A wet hand turns this ring by 60° to switch a pool robot on or off, without any shaft through the sealed wall. It turns on a fixed neck 33 mm across and 10 mm high, on a flat flange that is the datum; a 36 mm window, 3 mm thick, sits on the neck, and a 2 mm sponge ring under the window presses the control ring down with about 8 N when squeezed to 1.4 mm. The flange has a stop lug at 0° and 21 mm radius, 4 mm long round the neck, 2.6 mm wide and 2.8 mm high, and three click ridges, 0.35 mm high with 35° flanks, at 30°, 150° and 270°, close round the neck. A jacketed magnet, 5 mm across and 6 mm high, must stand at 21 mm radius, at 180° for on and 120° for off. Sun and chlorinated water; 40,000 a year.

The ring must turn, click, stop at both ends and carry a magnet, and one ASA moulding does all four. It stands the sun, and it is 51 mm across with 36 upright grooves for a wet grip.

Its bore has 0.25 mm of clearance on the neck. A step inside leaves 1.4 mm under the window for the sponge ring, so the ring is held captive and pressed on the flange. Six notches in its foot, 60° apart, drop over the three ridges at off and at on. Three points of contact keep it level as it climbs out.

The underside is hollow, which gives the stop lug a channel to run in. Two ribs across the channel meet the lug at the ends of the 60°. A round seat, open below, takes the magnet.

All of this but the step faces down, so one core forms it. The step faces up and is formed with the grip by the other half, and the mould parts at the lower edge of the grip.

CAD program (FreeCAD, mm):

```python
"""Control ring, drawn at off about the neck's axis. The top of the flange, the datum, lies at Z = 238."""

import math
import FreeCAD as App
import Part
from FreeCAD import Vector

FLANGE_TOP = 238
NECK_D = 33
NECK_TOP = 248
RING_D, RING_TOP, RING_RIBS, RING_TURN = 51, 253, 36, 60
RING_CHANNEL, RING_MAGNET_D, RING_MAGNET_H, RING_LIFT, RING_STEP = 21, 5, 6, 0.3, NECK_TOP - 1.4
DETENT_H = 0.35
DETENT_FLANK = 35
LENS_D = 36

O, Y, Z = Vector(0, 0, 0), Vector(0, 1, 0), Vector(0, 0, 1)


def tan(degrees):
    return math.tan(math.radians(degrees))


def peg(d0, d1, z0, z1):
    """A round pin along Z, d0 across at z0 and d1 at z1."""
    if d0 == d1:
        return Part.makeCylinder(d0 / 2, z1 - z0, Vector(0, 0, z0))
    return Part.makeCone(d0 / 2, d1 / 2, z1 - z0, Vector(0, 0, z0))


def boss(d, tip, root):
    """A round boss, d across at its tip, drafted toward its root."""
    return peg(d, d + 2 * tan(0.65) * abs(root - tip), tip, root)


def spun(*points):
    """A body of revolution about Z from (radius, z) points."""
    outline = [Vector(r, 0, z) for r, z in points]
    return Part.Face(Part.makePolygon(outline + outline[:1])).revolve(O, Z, 360)


def pilot(d, mouth, floor, draft=0.65):
    """A cored hole with a lead-in at its mouth."""
    lead = math.copysign(0.4, floor - mouth)
    return spun((0, mouth), (d / 2 + 0.4, mouth), (d / 2, mouth + lead), (d / 2 - tan(draft) * abs(floor - mouth - lead), floor), (0, floor))


def rib(x0, x1, y0, y1, tip, root, draft=0.6):
    """A rib along Z with these sizes at its tip, drafted toward its root."""
    grow = tan(draft) * abs(root - tip)
    wires = []
    for g, z in ((0, tip), (grow, root)):
        corners = [Vector(x0 - g, y0 - g, z), Vector(x1 + g, y0 - g, z), Vector(x1 + g, y1 + g, z), Vector(x0 - g, y1 + g, z)]
        wires.append(Part.makePolygon(corners + corners[:1]))
    return Part.makeLoft(wires, True, True)


def sideways(points, x0, x1):
    """An outline of (y, z) points drawn along X."""
    outline = [Vector(x0, y, z) for y, z in points]
    return Part.Face(Part.makePolygon(outline + outline[:1])).extrude(Vector(x1 - x0, 0, 0))


STOP_HALF = math.degrees(math.asin(2 / RING_CHANNEL))  # half the stop lug, as an angle


def detent(play):
    """A ridge on the flange, or the notch for it in the ring's foot. The sponge ring presses the two together."""
    top, high = 0.3 + play, DETENT_H + play
    foot = top + high / tan(DETENT_FLANK)
    return sideways([(-foot, FLANGE_TOP), (foot, FLANGE_TOP), (top, FLANGE_TOP + high), (-top, FLANGE_TOP + high)], NECK_D / 2 - 0.5, NECK_D / 2 + 2.8)


def seated(shape):
    """Moves a shape from the Z axis to the magnet's place in the channel."""
    return shape.translated(Vector(RING_CHANNEL, 0, 0)).rotated(O, Z, 180 - RING_TURN)


r, bore, step = RING_D / 2, NECK_D / 2 + 0.25, RING_STEP
bore_foot = bore + 0.1 * (step - FLANGE_TOP) / (step - FLANGE_TOP - 0.4)
ring = spun((bore_foot, FLANGE_TOP), (bore + 2.2, FLANGE_TOP), (bore + 2.3, step - 2), (bore + 3.6, step - 2), (bore + 3.7, RING_TOP - 2.2), (r - 2.7, RING_TOP - 2.2), (r - 2.4, FLANGE_TOP + RING_LIFT),
            (r, FLANGE_TOP + RING_LIFT), (r - 0.4, RING_TOP), (LENS_D / 2 + 0.4, RING_TOP), (LENS_D / 2 + 0.3, step), (bore, step))
rim = [e for e in ring.Edges if isinstance(e.Curve, Part.Circle) and abs(e.Curve.Radius - (r - 0.4)) < 1e-4]
ring = ring.makeFillet(2, rim)
ring = ring.rotated(O, Z, 180 - RING_TURN - 4)  # the seam falls in a flute and at the magnet's seat

# lead-in at the foot of the bore, its seam in a detent notch
lead_in = Part.makeCone(bore + 0.7, bore - 0.5, 1.6, Vector(0, 0, FLANGE_TOP - 0.4))
ring = ring.cut(lead_in.rotated(O, Z, RING_TURN / 2))

flute = peg(2.6, 2.6, -1, 16).rotated(O, Y, -2).translated(Vector(r + 0.7, 0, FLANGE_TOP))
ring = ring.cut([flute.rotated(O, Z, (k + 0.5) * 360 / RING_RIBS) for k in range(RING_RIBS)])

recess = peg(LENS_D + 2, LENS_D + 2, step - 1, RING_TOP)
inner = []
for angle, y in ((STOP_HALF, 0), (-RING_TURN - STOP_HALF, -1.5)):  # ribs that meet the stop at off and on
    inner.append(rib(bore + 1, r - 1.8, y, y + 1.5, FLANGE_TOP + RING_LIFT, RING_TOP - 1).rotated(O, Z, angle).cut(recess))
inner.append(seated(boss(RING_MAGNET_D + 2.4, FLANGE_TOP + RING_LIFT, RING_TOP - 2)).cut(recess))  # the magnet's seat
ring = ring.fuse(inner).removeSplitter()

ring = ring.cut(seated(pilot(RING_MAGNET_D + 0.15, FLANGE_TOP, FLANGE_TOP + 0.6 + RING_MAGNET_H, 0)))
ring = ring.cut(seated(peg(3.2, 3, FLANGE_TOP + 1, RING_TOP - 3)))

notch = detent(0.05)  # it clicks in at off and on
ring = ring.cut([notch.rotated(O, Z, RING_TURN / 2 + k * RING_TURN) for k in range(360 // RING_TURN)])

result = ring
Part.show(result)
```
